Pucks with perfume bottles slide between a conveyor chain and a turning dial, and this part bridges the gap. A puck is 80 x 90 mm, flat underneath, and weighs up to 0.83 kg. The datum is the axle of the chain's end roller. The chain wraps it at a radius of 34 mm, and its top is level with the dial's. The dial's edge comes within 47 mm of the axle. The lane's side plates are 104 mm apart outside and end 25 mm past the axle, toward the dial; there their upper edges are 30 mm above the axle. An M6 screw enters the axle through each of them. Two 6 mm guide pins will stand on the bridge, 20 to 27 mm from the axle and within 50 mm of the lane's middle. Two per machine, 40 a year.

A thin sheet can come closest to both chain and dial, so I fold the part from 1.5 mm stainless, cut by laser.

It is an upturned U that fits over the side plates, 104 mm inside. Its top lies 34 mm above the axle, level with chain and dial. It runs from 16 to 40 mm out. At 16 mm its lower edge clears the curving chain by about 2 mm; at 40 mm it stays at least 7 mm from the dial, a gap that a 90 mm puck crosses easily.

Each leg has an ear that reaches back past the axle, with a 6.6 mm hole. The axle's own screws clamp the part, so it needs no others. A loaded puck weighs 8 N, which the clamped ears hold easily. If the plate ever turned on the screws, the inside of its bends would land on the side plates' upper edges after about 1 mm, with its edge at the dial then 1.6 mm low.

The model, in OpenSCAD:

```openscad
// Dead plate. Bridges the gap between chain and dial.
//
// z counts from the floor: the axle lies along x at y = 0, z = 921, and the dial is toward +y.

$fn = 96;
eps = 0.01;

CLEAR_6 = 6.6;
Z_TRACK = 955;
SLAT_T = 4;
SPINE_T = 6;
WHEEL_R = 24;
CHAIN_R = WHEEL_R + SPINE_T + SLAT_T;
Z_AXLE = Z_TRACK - CHAIN_R;
BED_W = 98;
SIDE_T = 3;
SIDE = BED_W / 2 + SIDE_T;
SHEET_T = 1.5;
DEAD_PLATE = [-40, -16];

out = SIDE + SHEET_T;
s0 = DEAD_PLATE[0];
s1 = DEAD_PLATE[1];
low = Z_AXLE - 12;

module block(x0, x1, y0, y1, z0, z1) {
    translate([min(x0, x1), min(y0, y1), min(z0, z1)])
        cube([abs(x1 - x0), abs(y1 - y0), abs(z1 - z0)]);
}

// An upright outline, its two top corners rounded.
module arch(half_width, bottom, top, r) {
    hull() {
        for (side = [-1, 1])
            translate([side * (half_width - r), top - r])
                circle(r);
        translate([-half_width, bottom])
            square([2 * half_width, 1]);
    }
}

// A sheet folded down at both sides; bend is the radius inside, in thicknesses.
module folded(thickness, length, bend = 1) {
    rotate([90, 0, 0])
        linear_extrude(length)
            difference() {
                arch(out, low, Z_TRACK, (bend + 1) * thickness);
                arch(out - thickness, low - eps, Z_TRACK - thickness, bend * thickness);
            }
}

difference() {
    union() {
        translate([0, -s0, 0])
            folded(SHEET_T, s1 - s0);
        for (side = [-1, 1])
            block(side * SIDE, side * out, -s1 + eps, -12, low, Z_AXLE + 14);
    }
    // Axle holes, through both sides
    translate([0, 0, Z_AXLE])
        rotate([0, 90, 0])
            cylinder(d = CLEAR_6, h = 2 * (out + eps), center = true);
}
```
